Please design the crank that a small servo uses to tilt a finger. The servo must feel torque only, so the crank runs in its own ball bearing in the fixed hanger.

Heights start 0.2 mm above the servo's boss, z = 0. The shaft has a standard 25-tooth spline, 5.9 mm over the tips and 5.4 at the roots. It ends at z 3.5 and is tapped M3, for a screw with a 7 mm washer. The bearing, 20 × 27 × 4 mm, is pushed into the hanger from the open side and lies at z 0.8 to 4.8; you also have to keep it in. Its inner ring is 22.3 mm outside. On your outer face, at z 5.8, a 6 mm bush stands 7 mm off centre, held by an M3 screw. It turns in a block that slides in the finger's slotted lever; the crank lies along the slot in mid-tilt, and 58.3° off it at either end.

The servo is rated at 1 N m and stalls at 3; a current limit can be stored in it. Ten a year, assembled by hand.

At 7 mm radius, 1 N m is 143 N on the bush in mid-tilt, and 429 N at stall. At the ends of the tilt the slot leaves a lever arm of only 7 × cos 58.3° = 3.68 mm, so the bush takes 272 N, and 815 N at stall. That side load belongs in the bearing, so the horn is a short hub, 5.8 mm long, that fills the bearing's bore. It turns in one piece from 6061. The bearing's static rating is about 730 N, so a stall at the end of the tilt could dent its races: the servo's current limit must be set to 1 N m before it drives a finger.

The journal is 19.98 mm and slips through the bearing by hand. A 22 mm flange, 1 mm thick, shuts the bearing in; it stays within the inner ring and still covers the whole foot of the bush, which reaches to radius 10.

The spline is broached 3.3 mm deep with 0.04 mm of play and a tapered mouth. At stall the teeth carry 3000/2.83 = 1060 N on about 17 mm², or 62 MPa. Stopping the spline 0.2 mm short of the shaft's end lets the washer tighten on the shaft while the hub floats and follows its bearing. A 7.5 mm counterbore above gives the washer room. The crank's M3 hole leaves 1.75 mm of metal to that counterbore.

The model, in CadQuery:

```python
"""Tilt horn. The crank. It slips through its bearing on to the servo's spline, and its flange shuts the bearing in."""

from math import cos, radians, sin
import cadquery as cq

BEARING = {"624": (4, 13, 5, 6.9), "695": (5, 13, 4, 7.6), "MR105": (5, 10, 4, 7), "6700": (10, 15, 4, 11.7),  # bore, outside, width, inner ring
           "6704": (20, 27, 4, 22.3), "6801": (12, 21, 5, 14.9), "6803": (17, 26, 5, 19.9)}
EDGE = 0.3  # lead-in on seats and shaft ends
SLIP = 0.02  # the play of a bearing's seat that goes together by hand
SERVO_H = 26
SERVO_BOSS = (13, 2)
SHAFT_ENDS = (16, 31.7)
SPLINE, SPLINE_PLAY, SPLINE_MOUTH = (25, 5.9, 5.4), 0.04, 6.4  # the standard 25-tooth servo spline: teeth, tip and root diameter; a hub's play and lead-in
HUB_Z, HUB_FLOAT, HUB_BORE = SERVO_H + SERVO_BOSS[1] + 0.2, 0.2, 7.5  # a hub floats between the case and the washer on the shaft's end
SPLINE_L = SHAFT_ENDS[1] - HUB_FLOAT - HUB_Z
HORN_TOP, HORN_FLANGE, CRANK_R = 34, (22, 1), 7


def polar(r, angle):
    return r * cos(radians(angle)), r * sin(radians(angle))


def spline_points(play=0):
    """The corners of a servo's spline, or with play of the hole that takes it."""
    teeth, *diameters = SPLINE
    return [polar((diameters[k % 2] + play) / 2, 180 / teeth * k) for k in range(2 * teeth)]


def journal(name, start, end, shoulder_d, fit=-SLIP):
    """A shaft's step for a ball bearing: lead-in, seat and shoulder."""
    r = (BEARING[name][0] + fit) / 2
    return [(r - EDGE, start), (r, start + EDGE), (r, end), (shoulder_d / 2, end)]


def spline_room(top):
    """The hollow of a hub, which takes the servo's spline from below and its screw from above."""
    mouth = cq.Solid.makeCone(SPLINE_MOUTH / 2, 0, SPLINE_MOUTH / 2)
    bore = cq.Workplane("XY", origin=(0, 0, SPLINE_L)).circle(HUB_BORE / 2).extrude(top - SPLINE_L)
    return (
        cq.Workplane("XY")
        .polyline(spline_points(SPLINE_PLAY)).close()
        .extrude(SPLINE_L)
        .union(cq.Workplane(obj=mouth))
        .union(bore)
    )


HORN_L = HORN_TOP - HUB_Z
HORN_PROFILE = [*journal("6704", 0, HORN_L - HORN_FLANGE[1], HORN_FLANGE[0]), (HORN_FLANGE[0] / 2, HORN_L)]

horn = (
    cq.Workplane("XZ")
    .polyline([(0, 0), *HORN_PROFILE, (0, HORN_L)]).close()
    .revolve(360, (0, 0, 0), (0, 1, 0))
    .cut(spline_room(HORN_L))
    .faces(">Z").workplane(origin=(0, 0, HORN_L))
    .pushPoints([(0, CRANK_R)])
    .hole(3)
)

result = horn
```
